- Seals one side of a square floor panel, guards its edge and carries static charge from the floor covering to a steel sheet below. Two per panel, 600,000 a year.
- Datum: middle of the strip's inner foot line. x runs along the side, y toward the panel, z up.
- Panel side: at y = 0.1 when z = 0, leaning outward by 3° up to the walking face at z = 29.1. The covering takes the top 2 mm.
- Adjoining strips: this one covers their ends, which lie in the plane of the panel's side. Their outer faces are at x = ±298.575 at z = 0, lean outward by 3° and stop at x = ±299.9.
- Steel sheet: top at z = −0.1, edges at y = −1.2 and x = ±298.275.
- Next panel's face: y = −3.025.
- Support ribs: faces at y = −1.925 and x = ±299, up to z = 7.1.
- Knocks from lifting; dry air, 5 to 40 °C.

I use extruded PVC in a conductive grade: one even section, 1.5 mm thick, sawn to length and fixed with conductive hot melt. It leans with the panel's side, which keeps it just clear of the ribs, by about 0.05 mm at nominal sizes.

At the top, 0.2 mm is milled off after gluing. This leaves an upright land 3.8 mm high and a 1.3 mm wall, so neighbouring panels meet on a face and not on a sharp edge.

The strip is 597.15 mm long at the foot before bevelling and 599.8 mm at the top. Its ends slope with the adjoining strips' outer faces and close the corners.

A 0.3 mm bevel runs along the outer foot and both ends. It leaves a flat foot 1.2 mm wide, which matches the steel's lap for the earth path.

The model, in CadQuery:

```python
"""Edge trim. Laps over the short trims' ends and is glued to them, which closes the corners."""

from math import radians, tan
import cadquery as cq

GRID = 600            # pedestal centres
HEIGHT = 30
JOINT = 0.2           # play between the trims of neighbours
SLOPE = 3             # the sides draw in toward the foot, so that the panel tilts out and leads itself back in
GLUE = 0.1            # each bond line
SHEET_T = 0.8         # takes the tension under a load
TRIM_T = 1.5          # thickness
LAND_STOCK = 0.2      # milled off the top of each glued-on trim: the upright land that meets a neighbour
FOOT_BEVEL = 0.3      # round the trims' feet; the steel ends at its toe, inside the trims' faces
SIDE = GRID - JOINT                                  # over the lands
DRAW_IN = tan(radians(SLOPE))
CORE_Z = SHEET_T + GLUE
TRIM_H = HEIGHT - CORE_Z                             # flush with the core's underside and the walking face
LEAN = TRIM_H * DRAW_IN
FOOT_SIDE = SIDE + 2 * LAND_STOCK - 2 * LEAN         # over the trims' feet
CORE_SIDE = FOOT_SIDE - 2 * (TRIM_T + GLUE)          # at its underside
TRIM_SEAT = CORE_SIDE / 2 + GLUE                     # from the panel's middle to a trim's inner foot


def trim_section(foot_z=0):
    """Corners (y, z) of the strip as it leans on the panel; its face toward +y is glued."""
    foot_y = -foot_z * DRAW_IN
    return [(foot_y, foot_z), (-LEAN, TRIM_H), (-LEAN - TRIM_T, TRIM_H), (foot_y - TRIM_T, foot_z)]


foot_length = FOOT_SIDE
top_length = foot_length + 2 * LEAN

side_view = (
    cq.Workplane("XZ")
    .polyline([
        (-foot_length / 2, 0),
        (foot_length / 2, 0),
        (top_length / 2, TRIM_H),
        (-top_length / 2, TRIM_H),
    ])
    .close()
    .extrude(HEIGHT, both=True)
)
lands = cq.Workplane("XY").box(SIDE, SIDE, HEIGHT).translate((0, TRIM_SEAT, TRIM_H / 2))

strip = (
    cq.Workplane("YZ")
    .polyline(trim_section())
    .close()
    .extrude(GRID, both=True)
    .intersect(side_view)
    .intersect(lands)
)

# the glued edge of the foot stays sharp
result = strip.faces("<Z").edges("not >Y").chamfer(FOOT_BEVEL)
```
